Four push rods link a pipette's drive to the bar that strips its tips, each passing on up to 15 N and moving 4 mm. With the bar fully down and lengths taken upward from its 4.2 mm wide boss face, the boss is tapped M2 for a 4.6 mm long end, 3.2 mm guide holes lie at 4.0 to 5.6 and 19.1 to 21.1 mm, and the drive's 2.9 mm pad presses down at 30.1 mm. A return spring, 4 mm outside and 3.3 mm inside, stands on the upper guide and needs 7.7 mm of length under the rod's top. The rod must come out from above with a screwdriver to free the bar; ethanol vapour is present, and 12,000 are needed a year.

This is a long shoulder screw. The 3 mm shank runs with 0.2 mm of play in both guides, and its shoulder is to sit on the boss, so that the push bypasses the thread. A plain tapped hole would not let it get there: a rolled thread ends up to 0.8 mm short of the shoulder, and the plain metal left, at least 1.7 mm thick, jams in the hole's 1.6 mm core and can hold the shoulder off by as much. The bar's designer is therefore asked for a counterbore in each boss, 2.2 mm wide and 1 mm deep, before the rods are made. It takes the plain metal with 0.2 mm to spare and leaves 3.6 mm of the end in the tapped part. The shoulder then seats on 3.3 mm², where 15 N is 5 MPa.

The shank is 28.8 mm long, which leaves the spring its 7.7 mm. A head 4.2 mm across and 1.3 mm high covers the 4 mm spring and brings the top to 30.1 mm, where the pad meets it. A slot 0.6 mm wide and deep takes the screwdriver and leaves most of the face to the pad.

At 12,000 a year the rod is cold-headed from stainless wire: the end is reduced in steps, the head is upset, and the M2 thread is rolled. Turning it from 4.2 mm bar would cut away about half the metal. Stainless 304 forms well and does not rust in the vapour.

The part in OpenSCAD (millimetres):

```openscad
// Ejector rod. A long shoulder screw: undone, it frees the ejector bar.
// z runs up the rod; the boss face, from which the brief measures, is at z = BAR_TOP = 15.9.

$fn = 96;
eps = 0.01;

EJECT = 4;
HEAD_WALL = 1.6;
HEAD_Z = 21.5;
BAR_TOP = HEAD_Z - HEAD_WALL - EJECT;
ROD_D = 3;
ROD_TOP = 46;
ROD_HEAD = [4.2, 1.3];
ROD_SLOT = 0.6;
ROD_THREAD = [2, 0.4, 4.6];  // M2: size, pitch, length; up to 0.8 under the shoulder stays plain and needs a counterbore in the boss
ROD_Z = BAR_TOP - ROD_THREAD[2];

// The ejector rod, with a threaded end of that diameter.
module rod_profile(end) {
    shank = ROD_D / 2;
    head = ROD_HEAD[0] / 2;
    under = ROD_TOP - ROD_HEAD[1];
    polygon([
        [0, ROD_Z], [end / 2 - 0.2, ROD_Z], [end / 2, ROD_Z + 0.3],
        [end / 2, BAR_TOP], [shank, BAR_TOP], [shank, under],
        [head, under], [head, ROD_TOP - 0.25], [head - 0.25, ROD_TOP], [0, ROD_TOP]
    ]);
}

module rod() {
    difference() {
        rotate_extrude() rod_profile(ROD_THREAD[0]);
        translate([-ROD_D, -ROD_SLOT / 2, ROD_TOP - ROD_SLOT])
            cube([2 * ROD_D, ROD_SLOT, ROD_SLOT + eps]);
    }
}

rod();
```
